Background: a spray robot's elbow housing is open on its right rear side, where a servo motor sticks out. A cover must enclose the motor and hold purge air at 10 mbar.

Coordinates start on the elbow axis, in the forearm's middle plane: x forward, y left, z up.

- The housing's flat rim follows these corners (x, y, z): (-128, -85, 15), (-128, -58, 197), (-106, -57, 296), (20, -129, 308), (59, -157, 276), (53, -202, -52), (-61, -135, -53). It extends 17 mm outside the lines between them, and carries a gasket squeezed to 1.2 mm.
- The motor lies along y, with its axis at x -53, z 85. It is 130 mm square as far as y -186; a 76 mm round encoder ends at y -222. Two plugs stand on its front side: the encoder's reaches x 33 (y -208 to -190, z 54 to 72), and the power lead's x 41 (y -179 to -151, z 91 to 119).
- The cover swings with the elbow, in solvent and overspray.
- It comes off whenever the motor is serviced. 100 are needed a year.

The opening is slanted in all three directions, so the cover is a lopsided hood with sloping walls. I sand cast it in A356, which gives that shape from one pattern, keeps it light on a moving joint, and leaves no welds to leak. The lower wall leans out 6.5° from square to the flange, and would lock a pattern drawn that way. The pattern must be drawn along (-0.450, -0.893, -0.015), 9° off square, with the parting line round the flange's edge; every wall then has at least 1.5° of draft.

Flat walls 5 mm thick stand close round the motor: about 6 mm clear behind the encoder and about 3.5 mm beside the motor's rear edge. A chamfered front wall slopes back to the rim, about 3 mm clear of the encoder's plug.

The flange turns outward by 17 mm, to match the rim, so the screws stay outside the sealed room. It is 5 mm thick like the walls, and is the only face that is machined. The pressure pushes with less than 100 N. Thirteen holes for M5, 10 mm outside the hood's walls, are there to squeeze the gasket evenly.

CAD program (build123d, mm):

```python
"""Elbow cover.

The walls' planes are given from the elbow axis, but the part is built with its joint face on z = 0 and its hood toward +z.
Its origin is the point (86, -222, -55) of the rim's plane, and its x points to the rim's corner (-128, -85, 15); on the housing it stands off by the gasket's 1.2 mm.
"""

import math
from collections import namedtuple
from functools import cache
from build123d import *

J2_OUT, J2_UP = 150, 565
ARM_L = 1150
LEAN = -71
RISE = 15
LEAD = 0.5
GASKET_GAP = 1.2
COVER_WALL = 5
J3_SEAT = 49
ELBOW_LIP = 17
ELBOW_SEAM = ((86, -222, -55), (-128, -85, 15), (52, -150, 297))
ELBOW_FACETS = [
    ((-125, -232, 16), (-125, -232, 197), (20, -232, 194)),
    ((-125, -232, 197), (20, -232, 194), (-104, -146, 292)),
    ((-104, -146, 296), (-104, 45, 296), (100, 45, 316)),
    ((-125, -232, 16), (-125, -232, 197), (-128, -85, 16)),
    ((-125, -232, 197), (-128, -85, 197), (-104, -146, 296)),
    ((-125, -232, 16), (-128, -85, 15), (-60, -232, -52)),
    ((-60, -232, -52), (80, -232, -52), (80, 45, -56))]
ELBOW_CHAMFER = ((22, -232, 194), (36, -232, -52), (52, -178, 194))
WAY = {"X": Vector(1, 0, 0), "Y": Vector(0, 1, 0), "Z": Vector(0, 0, 1)}


def spot(axis, t, at=(0, 0)):
    """The point at t along an axis; at holds the other two coordinates, in the order x, y, z."""
    return Vector(*at[:"XYZ".index(axis)], t, *at["XYZ".index(axis):])


def across(axis, t):
    return Plane(spot(axis, t), WAY["Y" if axis == "X" else "X"], -WAY[axis] if axis == "Y" else WAY[axis])


def facing(way, t, at=(0, 0)):
    """A place at t on an axis whose own z points along way, such as "-Y"."""
    return Plane(spot(way[1], t, at), WAY["Y" if way[1] == "X" else "X"], WAY[way[1]] * (1 if way[0] == "+" else -1)).location


def on(way, t, spots):
    return [facing(way, t, at) for at in spots]


def outline(corners, r=0):
    """A face through corners (u, v) or (u, v, radius); r rounds those that name no radius."""
    bends = []
    for before, corner, after in zip(corners[-1:] + corners, corners, corners[1:] + corners[:1]):
        p, radius = Vector(*corner[:2]), corner[2] if len(corner) > 2 else r
        a, b = (Vector(*before[:2]) - p).normalized(), (Vector(*after[:2]) - p).normalized()
        half = math.acos(a.dot(b)) / 2
        bends.append([p + a * radius / math.tan(half), p + (a + b).normalized() * (radius / math.sin(half) - radius), p + b * radius / math.tan(half)] if radius else [p])
    edges = []
    for bend, following in zip(bends, bends[1:] + bends[:1]):
        if len(bend) == 3:
            edges.append(Edge.make_three_point_arc(*bend))
        if (bend[-1] - following[0]).length > 1e-6:
            edges.append(Edge.make_line(bend[-1], following[0]))
    face = Face(Wire(edges))
    return face if face.normal_at().Z > 0 else -face


def inset(corners, by):
    """The corners of an outline whose sides have moved inward."""
    turn = math.copysign(1, sum(a[0] * b[1] - a[1] * b[0] for a, b in zip(corners, corners[1:] + corners[:1])))
    moved = []
    for before, corner, after in zip(corners[-1:] + corners, corners, corners[1:] + corners[:1]):
        p = Vector(*corner[:2])
        a, b = (WAY["Z"].cross(side).normalized() * turn for side in (p - Vector(*before[:2]), Vector(*after[:2]) - p))
        p += (a + b) * by / (1 + a.dot(b))
        moved.append((p.X, p.Y, *(max(radius - by, 4) for radius in corner[2:])))
    return moved


def along_edges(corners, counts):
    """Evenly spaced spots on each side of an outline."""
    sides = zip(corners, corners[1:] + corners[:1], counts)
    return [tuple(a[i] + (b[i] - a[i]) * (k + 0.5) / count for i in (0, 1)) for a, b, count in sides for k in range(count)]


def slab(plane, corners, start, end, r=8):
    with BuildPart() as feature:
        with BuildSketch(plane.offset(start)):
            add(outline(corners, r))
        extrude(amount=end - start)
    return feature.part


def turned(profile, axis="Z", at=(0, 0)):
    """A closed profile of (diameter, station), revolved about an axis."""
    with BuildPart() as feature:
        with BuildSketch(Plane(spot(axis, 0, at), across(axis, 0).x_dir, across(axis, 0).x_dir.cross(WAY[axis]))):
            add(outline([(d / 2, t) for d, t in profile]))
        revolve(axis=Axis(spot(axis, 0, at), WAY[axis]))
    return feature.part


def plane_through(corners, inner):
    """The plane through three corners that looks away from the point inner."""
    a, b, c = map(Vector, corners)
    normal = (b - a).cross(c - a).normalized()
    return Plane(a, (b - a).normalized(), normal if normal.dot(a - Vector(inner)) > 0 else -normal)


def faceted(planes, wall=0, edge=0):
    """The body that lies wall behind all planes, with its edges rounded."""
    body = Solid.make_box(1600, 1600, 1600, Plane((-800, -800, -600)))
    for plane in planes:
        body = body.split(plane.offset(-wall), keep=Keep.BOTTOM)
    return body.fillet(edge, body.edges()) if edge else body


def beyond(plane, start=0, end=900):
    """All that lies between start and end above a plane."""
    return Solid.make_box(2000, 2000, end - start, Plane(plane.from_local_coords((-1000, -1000, start)), plane.x_dir, plane.z_dir))


def cut(*tools):
    add(list(tools), mode=Mode.SUBTRACT)


PITCH = {3: 0.5, 4: 0.7, 5: 0.8, 6: 1, 8: 1.25, 10: 1.5, 12: 1.75, 16: 2}
CLEARANCE = {3: 3.4, 4: 4.5, 5: 5.5, 6: 6.6, 8: 9, 10: 11, 12: 13.5, 16: 17.5}
COUNTERBORE = {3: 6.5, 4: 8, 5: 10, 6: 11, 8: 15, 10: 18, 12: 20, 16: 26}
DRILL_POINT = 0.3  # height of a 118 degree point, in diameters
Cut = namedtuple("Cut", "place d depth kind pitch", defaults=[0])


def holes(places, d, depth, kind="through", pitch=0):
    return [Cut(place, d, depth, kind, pitch or (PITCH[d] if "tap" in kind else 0)) for place in places]


def pilot_of(hole):
    """Diameter and depth of the drill that goes before a tap or reamer."""
    if hole.kind == "ream":
        return round(hole.d - 0.2, 1) if hole.d < 14 else round(hole.d) - 0.5, hole.depth + 0.5
    return round(hole.d - hole.pitch + 0.01, 1) if hole.d < 14 else round(2 * (hole.d - hole.pitch)) / 2, hole.depth + 2 * hole.pitch


@cache
def cutter(hole):
    d, depth = hole.d, hole.depth
    rows = [(d, 0), (d, -depth), (0, -depth)]
    if hole.kind in ("tap", "ream"):
        drill, deep = pilot_of(hole)
        rows[2:] = [(drill, -depth), (drill, -deep), (0, -deep - DRILL_POINT * drill)]
    elif hole.kind == "drill":
        rows[2] = (0, -depth - DRILL_POINT * d)
    elif hole.kind == "sink":
        rows[1:] = [(0, -d / 2)]
    elif hole.kind == "seat":
        rows[:1] = [(d + 2 * LEAD, 0), (d, -LEAD)]
    return turned([(0, 0), *rows])


def machine(cuts):
    for kinds in (("seat", "counterbore", "sink"), ("through", "tap", "tap through", "ream", "drill")):
        tools = [hole.place * cutter(hole._replace(place=None)) for hole in cuts if hole.kind in kinds]
        if tools:
            cut(*tools)


class Screws:
    """Like screws that go into one copy. Each place lies under a head, in the coordinates of frame; grip is what they clamp."""

    sets, washers = [], ()
    NAMES = {"ISO4762": "Cap screw", "ISO7380": "Button screw", "ISO10642": "Countersunk screw", "ISO4026": "Set screw"}

    def __init__(self, size, into, frame, places, grip, kind="ISO4762"):
        self.size, self.into, self.frame, self.places, self.grip, self.kind = size, into, frame, places, grip, kind
        self.d, self.length = map(int, size[1:].split("x"))
        self.name = f"{self.NAMES[kind]} {size}"
        before = sum(len(other.places) for other in self.sets if other.name == self.name)
        self.copies = [f"{self.name}-{before + k + 1}" for k in range(len(places))]
        self.sets.append(self)

    def clear(self, sunk=0):
        """Holes in what is clamped; sunk is the depth of a counterbore."""
        cuts = holes(self.places, CLEARANCE[self.d], self.grip)
        if self.kind == "ISO10642":
            cuts += holes(self.places, 2.24 * self.d + 0.04, 0, "sink")
        if sunk:
            cuts += holes([place * Pos(0, 0, sunk) for place in self.places], COUNTERBORE[self.d], sunk, "counterbore")
        return cuts

    def tapped(self, through=0):
        mouths = [place * Pos(0, 0, -self.grip) for place in self.places]
        if through:
            return holes(mouths, self.d, through, "tap through")
        return holes(mouths, self.d, math.ceil(self.length - self.grip + 1.5 * PITCH[self.d]), "tap")


BASE = TURRET = Location()
SHOULDER = TURRET * Pos(J2_OUT, 0, J2_UP)
ARM = SHOULDER * Rot(0, LEAN, 0)
ELBOW = ARM * Pos(0, 0, ARM_L) * Rot(0, -LEAN - RISE, 0)


def cover_casting(planes, seam, flange):
    """A faceted cover on its flange, with the seam on z = 0."""
    with BuildPart() as cover:
        add(seam.location.inverse() * (faceted(planes, edge=6) & beyond(seam)))
        add(slab(Plane.XY, flange, 0, COVER_WALL))
        cut(seam.location.inverse() * faceted(planes, COVER_WALL, 3))
    return cover.part


ELBOW_INNER = (0, 0, 120)
ELBOW_SEAM_PLANE = plane_through(ELBOW_SEAM, ELBOW_INNER)
ELBOW_COVER_AT = ELBOW_SEAM_PLANE.offset(GASKET_GAP).location
ELBOW_PLANES = [plane_through(corners, ELBOW_INNER) for corners in ELBOW_FACETS] + [Plane(origin=(0, J3_SEAT - 6, 0), z_dir=(0, 1, 0))]
ELBOW_COVER_PLANES = [*ELBOW_PLANES, plane_through(ELBOW_CHAMFER, ELBOW_INNER)]


def elbow_seam():
    """The corners at which the elbow cover's walls meet its seam, in the seam's plane."""
    body = faceted([*ELBOW_COVER_PLANES, ELBOW_SEAM_PLANE])
    corners = [p for p in (ELBOW_SEAM_PLANE.to_local_coords(Vector(v)) for v in body.vertices()) if abs(p.Z) < 0.01]
    middle = sum(corners, Vector()) / len(corners)
    return [(p.X, p.Y) for p in sorted(corners, key=lambda p: math.atan2(p.Y - middle.Y, p.X - middle.X))]


ELBOW_FOOTPRINT = elbow_seam()
ELBOW_FLANGE, ELBOW_BOLT_LINE = inset(ELBOW_FOOTPRINT, -ELBOW_LIP), inset(ELBOW_FOOTPRINT, -10)
ELBOW_BOLTS = along_edges(ELBOW_BOLT_LINE, [round(math.dist(a, b) / 95) for a, b in zip(ELBOW_BOLT_LINE, ELBOW_BOLT_LINE[1:] + ELBOW_BOLT_LINE[:1])])
ELBOW_COVER_SCREWS = Screws("M5x14", "Elbow housing-1", ELBOW * ELBOW_COVER_AT, on("+Z", COVER_WALL, ELBOW_BOLTS), COVER_WALL + GASKET_GAP, "ISO7380")


def elbow_cover_casting():
    return cover_casting(ELBOW_COVER_PLANES, ELBOW_SEAM_PLANE, ELBOW_FLANGE)


body = elbow_cover_casting()
cuts = ELBOW_COVER_SCREWS.clear()

with BuildPart() as piece:
    add(body)
    machine(cuts)

result = piece.part
```
